Each microscope has two of these hand knobs for coarse focus, 8,000 a year, and students force them against the stops with 1 N m. The knob is carried by a metal hub whose outer face, 35 mm across, is the datum, with M2.5 threads 14 mm from the axis at 90, 180 and 270°; on one side of the microscope a gear wheel 21.4 mm across, centred 12 mm off the axis at 0°, stands 3.7 mm out from that face, and behind the face lie other gears up to 33 mm across and, at 15.1 mm, a collar 52.5 mm across that doesn't turn with the knob; on the geared side it is a tension ring, which can be screwed out to 14.8 mm. A 3.9 mm fine-focus shaft needs a bearing between 8.2 and 10.4 mm out, followed by a spring washer 0.7 mm high and a fine knob that starts at 11.1 mm; hands and 70% ethanol touch the outside.

The knob has to pass on 1 N m, house the gears and support the fine shaft. A hollow ABS moulding does all three, and at 8,000 a year it pays for its mould.

It is 55 mm across, so 1 N m takes 1,000 / 27.5 = 36 N at the rim, where 54 flutes give grip. The skirt reaches back to 0.5 mm from the collar, or 0.2 mm with the tension ring screwed right out, and hides the gears. Skirt and web are 2.2 to 2.3 mm thick, with 1.5 mm left under the flutes, and the skirt's flanks taper so that it leaves the core.

Three hollow posts run from the web down to the hub's face. Their screws lie sunk on 2 mm floors and share the torque at 1,000 / (3 x 14) = 24 N each. There is no fourth post at 0°, because the gear wheel turns there; one moulding therefore fits both sides.

The shaft's hole is moulded small and drilled to 4 mm, which gives the bearing its size.

The part in build123d (millimetres):

```python
"""Coarse knob. z = 0 is the skirt's open end and +z points outward; the hub's face, the datum, lies at z = 14.6 (WELL).

HUB_FACE and COARSE_AT are distances from the middle of the microscope's arm.
"""

import math
from build123d import *

HUB_FACE = 54.6
COARSE_AT = 40
COARSE_H = 25
XY = Plane.XY
XZ = Plane.XZ
DOWN = (0, 0, -1)
CUT = Mode.SUBTRACT
PITCH = {1.6: 0.35, 2: 0.4, 2.5: 0.45, 3: 0.5, 4: 0.7}


def tan(angle):
    return math.tan(math.radians(angle))


def polar(r, angle):
    return r * math.cos(math.radians(angle)), r * math.sin(math.radians(angle))


def facing(at, way, x=None):
    return Location(Plane(origin=at, z_dir=way, x_dir=x))


def outline(points):
    """A polygon; a third number rounds that corner."""
    turn = sum(a[0] * b[1] - b[0] * a[1] for a, b in zip(points, [*points[1:], points[0]]))
    with BuildSketch() as sketch:
        Polygon(*[p[:2] for p in (points if turn > 0 else points[::-1])], align=None)
        for x, y, r in [p for p in points if len(p) > 2 and p[2]]:
            fillet(sketch.vertices().sort_by_distance((x, y, 0))[0], r)
    return sketch.face()


def post(d, start, end, at=(0, 0), plane=XY, draft=0, mode=Mode.ADD):
    """A round boss or hole, d across at its start."""
    way_in = plane.z_dir if end > start else -plane.z_dir
    base, length = Plane(origin=plane.from_local_coords((*at, start)), z_dir=way_in), abs(end - start)
    add(Solid.make_cone(d / 2, d / 2 - length * tan(draft), length, base) if draft else Solid.make_cylinder(d / 2, length, base), mode=mode)


def spin(profile, mode=Mode.ADD):
    return revolve(XZ * outline(profile), Axis.Z, mode=mode)


def flutes(count, depth, start, end):
    """Vee grooves round a grip, between two points (r, z) of its surface."""
    run = Vector(end[0] - start[0], 0, end[1] - start[1])
    vee = outline([(-depth, 0), (0.05, -depth - 0.05), (0.05, depth + 0.05)]).moved(Pos(start[0], 0, start[1]))
    with PolarLocations(0, count):
        add(Solid.extrude(vee, run), mode=CUT)


def hole(at, along, d, depth, **more):
    return {"at": tuple(at), "along": tuple(along), "d": d, "depth": depth, **more}


def tapped(at, along, size, length, **more):
    """A hole for a screw that goes in by length."""
    pitch = more.get("pitch") or PITCH[size]
    return hole(at, along, round(size - pitch, 2), round(length + 4 * pitch + 0.1, 2), tap=size, tap_depth=round(length + 2 * pitch, 2), **more)


def drill(holes):
    tools = []
    for h in holes:
        r, depth, thread, sink = h.get("ream", h["d"]) / 2, h["depth"], h.get("tap", 0) / 2, h.get("countersink", 0) / 2
        mouth = [(sink, 0.5), (sink, 0), (thread or r, (thread or r) - sink)] if sink else [(thread or r, 0.5)]
        threaded = [(thread, -h["tap_depth"]), (r, -h["tap_depth"])] if thread else []
        profile = [(0, 0.5), *mouth, *threaded, (r, -depth), (0, -depth - r / tan(h.get("angle", 118) / 2))]
        tools.append(Solid.revolve(XZ * outline(profile), 360, Axis.Z).moved(facing(h["at"], -Vector(h["along"]))))
    add(tools, mode=CUT)


HUB_SCREWS = [tapped((*polar(14, a), HUB_FACE), DOWN, 2.5, 5) for a in (90, 180, 270)]
WELL, FINE_BEARING = HUB_FACE - COARSE_AT, hole((0, 0, COARSE_H), DOWN, 4, 4)


def coarse_knob_moulding():
    with BuildPart() as p:
        spin([(25.2, 0), (27.5, 0), (27.1, COARSE_H - 2, 0.8), (21, COARSE_H), (1.7, COARSE_H), (1.7, COARSE_H - 2.2), (20.7, COARSE_H - 2.2, 2), (24.8, COARSE_H - 3.7, 1.2)])
        flutes(54, 0.8, (27.36, 8), (27.06, COARSE_H))
        for h in HUB_SCREWS:
            post(8.8, COARSE_H - 1, WELL, h["at"][:2], draft=1)
            post(5.7, COARSE_H, WELL + 2, h["at"][:2], draft=1, mode=CUT)
            post(2.8, WELL, WELL + 2, h["at"][:2], mode=CUT)
        fillet([e for e in p.edges().filter_by(GeomType.CIRCLE) if 4 < e.radius < 5 and e.center().Z > WELL + 1], 1)
    return p.part


blank = coarse_knob_moulding()
holes = [FINE_BEARING]

with BuildPart() as p:
    add(blank)
    drill(holes)

result = p.part
```
